- Side member of a cart's upper sensor frame, running fore and aft and turning the front corner. One on each side, 20 a year; a single part for both sides would save money.
- Datum: the frame's front plane and the cart's centreline.
- A front cross bar lies against the front plane, on M6 bolts 125 and 175 mm from the centreline.
- The rail's inner face is 202.5 mm out. Against it lie an upright post, on an M6 bolt 106.5 mm behind the front, and a rear corner piece, on an M6 bolt at 157 mm and two M5 at 194 mm, one 12 mm above the other.
- The rear corner piece ends 212 mm behind the front.
- Sensors will be added and moved without drilling.
- Jolts put 13 N on the front corner in any level direction. Weather and knocks.

Adjustment without a drill means slots, and a laser cuts any number of them in one pass. The rail is a 25 mm wide strip of mild steel with one bend, 4 mm inside radius, so the corner needs no joint. It is tumbled to break the edges, then powder coated.

The two M5 holes, 12 mm apart, settle the width: 25 mm leaves nearly 4 mm outside each. Thickness follows from a sideways jolt. At the upright slot 71 mm behind the front, 13 N gives 0.9 N m on 11 mm of remaining width. That is 80 MPa at 2.5 mm thick; at 1.5 mm it would be about 220 MPa, close to yield.

Slots 30 x 7 mm let the M6 joints slide lengthwise, and 14 x 7 mm upright slots between them allow height. The pattern is symmetrical about the strip's centreline, so the same rail turned over fits the other side.

CAD program (FreeCAD, mm):

```python
"""Upper rail. x runs aft, with the frame's front plane at x = -392; y = 0 is the cart's centreline."""

import math

import FreeCAD as App
import Part
from FreeCAD import Vector

M5_CLEAR = 5.5
DECK_W = 400
BAR_W, BAR_T, BAR_BEND = 25, 2.5, 4
PITCH, LONG_SLOT, CROSS_SLOT, SLOT_W, PAIR_GAP = 50, 30, 14, 7, 12
RAIL_Y = DECK_W / 2 + BAR_T  # inner face of the side rails
RACK_FRONT, RACK_REAR = -392, -180
RAIL_RETURN = 104
RAIL_FIRST_SLOT = -346
LAP_BOLTS = (125, 175)
CORNER_PAIR = -198


def folded(points, t, r):
    """Section of a sheet that is folded at right angles along this centre line."""
    line = [Vector(x, y, 0) for x, y in points]
    ways = [(b - a).normalize() for a, b in zip(line, line[1:])]
    normals = [Vector(-w.y, w.x, 0) * (t / 2) for w in ways]
    shifts = [normals[0], *(a + b for a, b in zip(normals, normals[1:])), normals[-1]]
    bends = [(r, r + t) if a.cross(b).z > 0 else (r + t, r) for a, b in zip(ways, ways[1:])]
    radii = [(0, 0), *bends, (0, 0)]
    outline = [(p + s, left) for p, s, (left, right) in zip(line, shifts, radii)]
    outline += [(p - s, right) for p, s, (left, right) in zip(line, shifts, radii)][::-1]

    corners = []
    for k, (p, radius) in enumerate(outline):
        u = (outline[k - 1][0] - p).normalize()
        v = (outline[(k + 1) % len(outline)][0] - p).normalize()
        middle = p + (u + v) * (radius * (1 - math.sqrt(0.5)))
        corners.append((p + u * radius, middle, p + v * radius, radius))

    edges = []
    for k, (start, middle, finish, radius) in enumerate(corners):
        edges.append(Part.LineSegment(corners[k - 1][2], start).toShape())
        if radius > 0:
            edges.append(Part.Arc(start, middle, finish).toShape())
    return Part.Face(Part.Wire(edges))


def bar_pattern(placement, longs, crosses=(), pairs=()):
    """Slots along, slots across and pairs of holes in a rack bar."""
    depth = 2 * BAR_T
    holes = []
    for s in longs:
        slot = Part.makeBox(LONG_SLOT, SLOT_W, depth, Vector(s - LONG_SLOT / 2, -SLOT_W / 2, -BAR_T))
        corners = [e for e in slot.Edges if e.BoundBox.ZLength > depth / 2]
        holes.append(slot.makeFillet(SLOT_W / 2 - 1, corners))
    for s in crosses:
        r = SLOT_W / 2
        a = CROSS_SLOT / 2 - r
        outline = Part.Wire([
            Part.LineSegment(Vector(s + r, -a, -BAR_T), Vector(s + r, a, -BAR_T)).toShape(),
            Part.Arc(Vector(s + r, a, -BAR_T), Vector(s, a + r, -BAR_T), Vector(s - r, a, -BAR_T)).toShape(),
            Part.LineSegment(Vector(s - r, a, -BAR_T), Vector(s - r, -a, -BAR_T)).toShape(),
            Part.Arc(Vector(s - r, -a, -BAR_T), Vector(s, -a - r, -BAR_T), Vector(s + r, -a, -BAR_T)).toShape(),
        ])
        holes.append(Part.Face(outline).extrude(Vector(0, 0, depth)))
    for s in pairs:
        for y in (-PAIR_GAP / 2, PAIR_GAP / 2):
            holes.append(Part.makeCylinder(M5_CLEAR / 2, depth, Vector(s, y, -BAR_T)))
    return Part.makeCompound(holes).transformed(placement.toMatrix())


def pitched(first, count, step=PITCH):
    return [first + k * step for k in range(count)]


def corner_bar(end, corner, y, longs, crosses, pairs):
    """Bar that runs along x from end to corner, its inner face at y, and turns in toward the cart's middle there."""
    way = 1 if end > corner else -1
    x = corner + way * BAR_T / 2
    along = App.Placement(Vector(0, y, 0), App.Rotation(Vector(1, 0, 0), 90))
    across = App.Placement(Vector(x, 0, 0), App.Rotation(Vector(1, 1, 1), 120))

    section = folded([(end, y + BAR_T / 2), (x, y + BAR_T / 2), (x, RAIL_RETURN)], BAR_T, BAR_BEND)
    p = section.translated(Vector(0, 0, -BAR_W / 2)).extrude(Vector(0, 0, BAR_W))
    tips = [
        e for e in p.Edges
        if abs(e.Length - BAR_T) < 1e-3
        and (abs(e.CenterOfMass.x - end) < 1e-3 or abs(e.CenterOfMass.y - RAIL_RETURN) < 1e-3)
    ]
    p = p.makeFillet(8, tips)
    p = p.cut(bar_pattern(along, longs, crosses, pairs))
    return p.cut(bar_pattern(across, LAP_BOLTS, [sum(LAP_BOLTS) / 2]))


between = pitched(RAIL_FIRST_SLOT - PITCH / 2, 4)

result = corner_bar(RACK_REAR, RACK_FRONT, RAIL_Y, pitched(RAIL_FIRST_SLOT, 3), between[1::2], [*between[::2], CORNER_PAIR])
Part.show(result)
```
